This part closes the inboard side of a robot's hub motor and turns with the wheel. Distances run inboard from the tyre's middle. The motor shell ends at 28 mm with a 143 mm bore, six M5 threads on a 154 mm circle and one 4 mm dowel on that circle, midway between two threads. The tyre's bead sits on a 165 mm diameter up to 28 and must be kept from sliding off. A 6204 bearing, 47 × 14, lies from 19 to 33 and carries 260 N. A 32 × 5 seal for the 20 mm shaft follows from 34 to 39. An encoder ring of 56 mm bore and 64 mm outside sits at 23.8, clocked by a 3 mm pin at radius 31.5, a quarter turn past a thread and opposite the dowel. A fixed block begins at 43.5. Warehouse dust; 200 a year.

Bearing, seal, encoder ring and spigot must all run true to one another, so I turn them in one chucking from a sawn 6061 disc, then anodise with the seats masked.

The flange is 184 mm across and 5 mm thick, and stands 9.5 mm above the bead seat to hold the tyre. A spigot 3 mm long enters the shell's bore with 0.06 mm of play and centres the cover. The 4.2 mm dowel hole lets it go on one way only, which keeps the encoder in step with the magnets.

The bearing seat is 0.02 under size, to grip the outer ring. Aluminium outgrows the steel ring by that much within 40 K of warming, so the ring goes in with retaining compound, which holds it when the motor is hot. The seat's wall stands out as a boss that also centres the encoder ring, with 0.1 mm left for adhesive. Inboard, a conical nose holds the seal behind a 1.5 mm lip and ends at 40.5, 3 mm short of the fixed block.

The part in build123d (millimetres):

```python
"""Motor cover. Inner rim flange, with the seats of bearing, seal and encoder ring. Its spigot is bedded in sealant, inside the circle of screws.
z = 0 is the tyre's middle and z runs outboard, so distances inboard are negative here."""

import math
from build123d import *

BEAD = 28
FLANGE_D = 184
MOTOR_BEARING = (20, 47, 14)
INNER_SEAT = -19
SEAL, SEAL_AT = (20, 32, 5), -39  # DIN 3760
COVER_DOWEL_HOLE = 4.2
ENCODER_PIN, ENCODER_PIN_IN, ENCODER_PIN_R, ENCODER_SEAT = (3, 8), 5.5, 31.5, 70
CUP_FROM = -12
COVER_T, COVER_SPIGOT, COVER_REGISTER, COVER_NOSE = 5, 3, 143, -40.5
COVER_PCD = 154
COVER_SCREWS = 6
ENCODER_RING = (56, 64, 8)
SENSOR_CHIP_H, ENCODER_GAP, SENSOR_SHIM = 1.1, 0.5, 0.6  # the shim sets the gap within 0.1; the chip reads its 2 mm poles across 0.8
BEARING_GRIP = 0.02
DOWEL_GRIP = 0.02
GLUE_GAP = 0.1
BOARD_T = 1.6
ENCODER_AT = CUP_FROM - SENSOR_SHIM - BOARD_T - SENSOR_CHIP_H - ENCODER_GAP - ENCODER_RING[2]
CLEAR = {3: 3.4, 4: 4.5, 5: 5.5, 6: 6.6, 8: 9}
DOWN = (Align.CENTER, Align.CENTER, Align.MAX)


def ring(radius, count, start=0):
    return [(radius * math.cos(a), radius * math.sin(a)) for a in (math.radians(start + k * 360 / count) for k in range(count))]


def level(z):
    return Plane.XY.offset(z)


COVER_DOWEL_AT, ENCODER_PIN_AT = (0, -COVER_PCD / 2), (0, ENCODER_PIN_R)


def polygon(plane, points, radius=0):
    """A closed outline; a third number in a point, or else the radius, rounds that corner."""
    with BuildSketch(plane) as outline:
        Polygon(*(p[:2] for p in points), align=None)
        for p in points:
            if r := (p[2] if len(p) > 2 else radius):
                fillet(outline.vertices().sort_by_distance(p[:2])[0], r)
    return outline.sketch


def profile(points):
    """The half section (radius, z) of a round piece; a third number chamfers that corner, or rounds it if it is negative."""
    corners = []
    for before, point, after in zip([points[-1], *points], points, [*points[1:], points[0]]):
        here = Vector(point[:2])
        size = point[2] if len(point) > 2 else 0
        ends = [here + (Vector(p[:2]) - here).normalized() * size for p in (before, after)] if size > 0 else [here]
        corners += [(p.X, p.Y, max(-size, 0)) for p in ends]
    return polygon(Plane.XZ, corners)


def holes(plane, points, d, depth):
    """Plain holes into the face that lies in the plane."""
    with Locations(*(plane.location * Pos(*p) for p in points)):
        Cylinder(d / 2, depth, align=DOWN, mode=Mode.SUBTRACT)


def reamed(plane, points, d, depth):
    """Blind seats for dowels; the reamer stops short of the drill's point."""
    holes(plane, points, d - DOWEL_GRIP, depth + 0.4 * d - 0.5)
    holes(plane, points, d - 0.3, depth + 0.4 * d)


back, face, spigot = -BEAD - COVER_T, -BEAD + COVER_SPIGOT, (COVER_REGISTER - 0.06) / 2
seat, boss, floor = (MOTOR_BEARING[1] - BEARING_GRIP) / 2, (ENCODER_RING[0] - GLUE_GAP) / 2, INNER_SEAT - MOTOR_BEARING[2]
with BuildPart() as cover:
    revolve(profile([(12, COVER_NOSE), (23, COVER_NOSE), (31, back), (FLANGE_D / 2, back, 1), (FLANGE_D / 2, -BEAD, 1), (spigot, -BEAD), (spigot, face, 0.5), (ENCODER_SEAT / 2, face), (ENCODER_SEAT / 2, ENCODER_AT),
                     (boss, ENCODER_AT), (boss, INNER_SEAT, 0.5), (seat, INNER_SEAT, 0.5), (seat, floor), (SEAL[1] / 2, floor, 0.6), (SEAL[1] / 2, SEAL_AT), (12, SEAL_AT)]), Axis.Z)
    holes(level(-BEAD), ring(COVER_PCD / 2, COVER_SCREWS), CLEAR[5], COVER_T)
    holes(level(-BEAD), [COVER_DOWEL_AT], COVER_DOWEL_HOLE, COVER_T)
    reamed(level(ENCODER_AT), [ENCODER_PIN_AT], ENCODER_PIN[0], ENCODER_PIN_IN)

result = cover.part
```
